Lay out the rear panel of a small mains-powered control box. Datum: the box's centre line and the bench, in mm.

The panel closes a tray 132 wide, from z 4 to 77.5, and is held by M5 threads at x ±56, z 41. Four board sockets, 22.3 x 8.6, pass through it at x ±12.5 and ±37.5, with their undersides at z 59.5.

It must also carry an M12 cord gland with a lock nut 17 across flats, an M12 fuse holder, an M4 earth screw, and a 40 mm fan, 20 deep, with screws 32 apart. The fan is the only air inlet and has a filter outside; air from above the board leaves through this panel.

Inside, the floor is at z 5.5 and the board's underside at z 57.5. The power supply starts 25 in front of the panel. 500 a year.

The board splits the panel: sockets and air outlets go above z 57.5, everything else below.

The fan is centred at x 0, z 30, so its 40 mm frame spans z 10 to 50 between floor and board, and its 20 mm depth fits ahead of the supply. It blows through a 36 mm opening. Gland and fuse holder take 12.2 mm holes at x ±34, z 46. The gland's nut then clears the fan by about 4 mm and stays under the board. The earth screw is at x 28, z 16, near the cord.

Six slots, 3 x 14 mm, beside the sockets let the warm air out.

The panel is flat, so it is laser-cut from 1.5 mm 5052-H32, tumbled and powder-coated. The inner face is masked from the powder, 10 mm across, round the earth screw's hole: the earth tag's toothed washer must bear on bare metal, or the panel isn't earthed. The socket windows have 0.5 mm of room all round, which leaves webs of only 1.7 mm between them. The board carries the sockets, so those webs take no plug force.

CAD program (OpenSCAD, mm):

```openscad
// Box rear panel, laid flat: y is the height above the bench, and z = 0 is the outer face.

$fn = 96;

CLEAR = [[3, 3.4], [4, 4.5], [5, 5.5]];  // clearance holes
SHEET = 1.5;
BEND_R = 1.5;
BOX_W = 132;
BOX_Z = 4;
BOX_H = 73.5;
BOX_FLOOR = BOX_Z + SHEET;
TAB_X = 56;
TAB_Z = 41;
PILLAR_L = 52;
BOARD_T = 2;
BOARD_Z = BOX_FLOOR + PILLAR_L;
SOCKET_W = 22.3;
SOCKET_H = 8.6;
REAR_SOCKETS = [-37.5, -12.5, 12.5, 37.5];
FAN_Z = 30;
FAN_HOLES = 32;
FAN_OPENING = 36;
GLAND_X = 34;  // the fuse holder mirrors it
GLAND_Z = 46;
GLAND_HOLE = 12.2;
REAR_EARTH = [28, 16];
VENT_W = 3;
OUTLET_X = [52.5, 57, 61.5];  // in the rear panel, above the board
OUTLET_Z = 67.5;
OUTLET_L = 14;
SIDES = [-1, 1];

BOARD_TOP = BOARD_Z + BOARD_T;
SOCKET_WINDOW = [SOCKET_W + 1, SOCKET_H + 1];

module upright_slot(length, width) {
    hull()
        for (s = SIDES)
            translate([0, s * (length - width) / 2])
                circle(d = width);
}

module rear_panel_outline() {
    difference() {
        translate([-BOX_W / 2, BOX_Z])
            offset(r = BEND_R)
                offset(delta = -BEND_R)
                    square([BOX_W, BOX_H]);

        for (x = REAR_SOCKETS)
            translate([x, BOARD_TOP + SOCKET_H / 2])
                square(SOCKET_WINDOW, center = true);

        for (s = SIDES) {
            translate([s * TAB_X, TAB_Z])
                circle(d = lookup(5, CLEAR));
            translate([s * GLAND_X, GLAND_Z])
                circle(d = GLAND_HOLE);
        }

        translate(REAR_EARTH)
            circle(d = lookup(4, CLEAR));

        for (sx = SIDES, sy = SIDES)
            translate([sx * FAN_HOLES / 2, FAN_Z + sy * FAN_HOLES / 2])
                circle(d = lookup(3, CLEAR));

        // this air has passed over the board
        for (s = SIDES, x = OUTLET_X)
            translate([s * x, OUTLET_Z])
                upright_slot(OUTLET_L, VENT_W);

        // the only inlet, behind the filter
        translate([0, FAN_Z])
            circle(d = FAN_OPENING);
    }
}

linear_extrude(height = SHEET)
    rear_panel_outline();
```
